Design the friction piece that locks the turning base of a tripod head. It sits between a fixed anodised post, 35.96 mm across, and a turning ring with a 40 mm bore, in a space 6.8 mm high between two plastic washers. A radial M5 screw in the turning ring, at mid-height, has a plain 3.8 mm tip and pushes inward with 540 N. The piece must turn with the outer ring, keep it centred on the post when free, and hold 4 N m when pressed, at a friction of 0.2. Yearly need: 1,000.

The piece has to slide when free and grip when pressed, so it is a brass C360 ring, turned to 36 mm inside and 39.98 mm outside, and 6.6 mm high. That leaves it free between the washers and keeps the post centred.

A closed ring would grip at two opposite places: 2 × 540 N × 0.2 × 18 mm = 3.9 N m, just short. So a 24 mm gap is milled opposite the screw. The two ends then bear on the post about 42 degrees off the screw's line, like a vee, and the sum of the forces rises to 2.34 times the screw's. That holds 4.5 N m.

The screw's tip enters a dimple 4.2 mm across and 0.7 mm deep, which makes the ring turn with its housing. About 1.3 mm of brass remains under it.

The part in CadQuery (millimetres):

```python
"""Brake ring. Centres the hub. The lock screw's tip keys it and presses it on; its two ends take the thrust like a vee."""

import cadquery as cq

PLAY = 0.04
POST_D = 36
BRAKE_D, BRAKE_W, BRAKE_GAP, DIMPLE_D, DIMPLE = 40, 6.6, 24, 4.2, 0.7
LOCK_Y = BRAKE_D / 2 - DIMPLE


def brake_ring_blank():
    return (
        cq.Workplane("XY", origin=(0, 0, -BRAKE_W / 2))
        .circle((BRAKE_D - PLAY / 2) / 2)
        .circle(POST_D / 2)
        .extrude(BRAKE_W)
    )


gap = cq.Workplane("XY", origin=(0, -BRAKE_D / 2, 0)).box(BRAKE_GAP, BRAKE_D, BRAKE_W)
dimple = cq.Workplane("ZX", origin=(0, LOCK_Y, 0)).circle(DIMPLE_D / 2).extrude(DIMPLE)

result = brake_ring_blank().cut(gap).cut(dimple)
```
